Background: a polishing head is raised by hand for thick stone. It hangs from a nut that turns in the column's cap, and this part links the nut to the head.

Requirements, with heights in mm from the top of the head's motor shelf:
- The shelf is 20 thick, with an M16 thread right through it. A thin M16 lock nut, 8 high, goes on top.
- The nut above has a Tr20 x 4 thread, 45 long. Its thread begins at 41 when the head is at the top and at 229 when it is at the bottom. All 45 mm must engage at both ends. Above its thread the nut is bored 22.
- The load is the head's weight, at most 4.5 kN, hanging. While the disc presses, bolts clamp the slide.
- The head must stay put when the ratchet is taken off.
- Moved rarely, in damp air. One per machine, 60 a year.

The lowest head position sets the length: the nut's thread then ends at 229 + 45 = 274 mm. The screw's top end has a 1 mm chamfer, so a screw that ended there too would have only 44 of the 45 mm fully engaged. It therefore ends at 275 mm. With 20 mm inside the shelf it is 295 mm long overall, turned from C45 and blackened.

The foot is M16 for 32 mm. It fills the shelf and leaves 12 mm above for the 8 mm lock nut, which keeps the screw from turning with the ratchet. An undercut of 13 mm diameter and two pitches long parts the two threads and gives the tool a run-out. The Tr20 x 4 thread starts at 20, well under the nut's lowest engagement at 41.

The undercut is the weakest section: 4500 N on 133 mm² is 34 MPa. As the screw hangs in tension, it cannot buckle. A 4 mm pitch on an 18 mm mean diameter climbs at 4 degrees, less than the friction angle of a greased bronze nut at 0.1, so the head holds by itself.

The part in CadQuery (millimetres):

```python
"""Setting screw. Its foot is screwed into the motor shelf and locked there."""

import cadquery as cq

SHELF_T = 20
LEAD_D = 20
LEAD_PITCH = 4
LEAD_L = 275  # the top chamfer stays clear of the nut's thread
LEAD_FOOT = (16, 32)

m, foot = LEAD_FOOT
foot_top = foot - SHELF_T
lead_z = foot_top + 2 * LEAD_PITCH
edge = 1
foot_edge = 0.45 * 1.5  # kept within the narrow shoulder above the foot

shank = (
    cq.Workplane("XY", origin=(0, 0, -SHELF_T))
    .circle(m / 2)
    .extrude(foot)
    .faces("<Z")
    .edges()
    .chamfer(edge)
    .faces(">Z")
    .edges()
    .chamfer(foot_edge)
)
neck = cq.Workplane("XY", origin=(0, 0, foot_top)).circle((m - 3) / 2).extrude(lead_z - foot_top)
lead = (
    cq.Workplane("XY", origin=(0, 0, lead_z))
    .circle(LEAD_D / 2)
    .extrude(LEAD_L - lead_z)
    .faces("<Z or >Z")
    .edges()
    .chamfer(edge)
)
screw = shank.union(neck).union(lead)

result = screw
```
